- Closes the sloping face of a bracket that braces a robot's column, so that its two screw pockets don't show or collect dust.
- The slope is flat, 30 mm wide and 165.5 mm long. Datum: its middle, measured up the slope.
- The pockets open 16 mm wide, from -73 to -24 and from +24 to +42 mm.
- M3 threads in the bracket, on the centre line at -10 and +65 mm, take countersunk screws 10 mm long with 7 mm of thread.
- No load but a knock from a shoe or a cable. Nothing may stand proud of its face.
- Indoors, wiped clean.
- 400 a year.

A flat strip covers both pockets, so at 400 a year no mould is worth its cost: the cover is cut from 3 mm black ABS sheet and needs no paint.

It measures 30 x 166 mm and so ends flush with the slope to within 0.3 mm. Corners of 1 mm take off the sharp points. The two 3.4 mm holes lie over the solid metal, one between the pockets and one above them.

The thickness follows from the screws. A 10 mm screw with 7 mm in the thread leaves 3 mm for the cover. The 90° countersink takes about 1.7 mm of this, so the head lies flush and 1.3 mm of plastic stays under it.

CAD program (CadQuery, mm):

```python
"""Gusset cover. It hides the gusset's two screw pockets."""

from math import dist
import cadquery as cq

CLEARANCE = {2: 2.4, 3: 3.4, 4: 4.5, 5: 5.5, 6: 6.6, 8: 9}
GUSSET_L = 80
GUSSET_H = 160
GUSSET_T = 30
GUSSET_TOE = 10
GUSSET_COVER_T, GUSSET_COVER_SCREWS = 3, (-10, 65)  # up the slope from the cover's middle
GUSSET_OUTLINE = [(0, 0), (GUSSET_L, 0), (GUSSET_L, GUSSET_TOE), (GUSSET_TOE, GUSSET_H), (0, GUSSET_H)]

cover = (
    cq.Workplane("XY")
    .rect(GUSSET_T, round(dist(*GUSSET_OUTLINE[2:4])))
    .extrude(GUSSET_COVER_T)
    .edges("|Z")
    .fillet(1)
    .faces(">Z")
    .workplane(origin=(0, 0, 0))
    .pushPoints([(0, y) for y in GUSSET_COVER_SCREWS])
    .cskHole(CLEARANCE[3], 2 * 1.12 * 3, 90)
)

result = cover
```
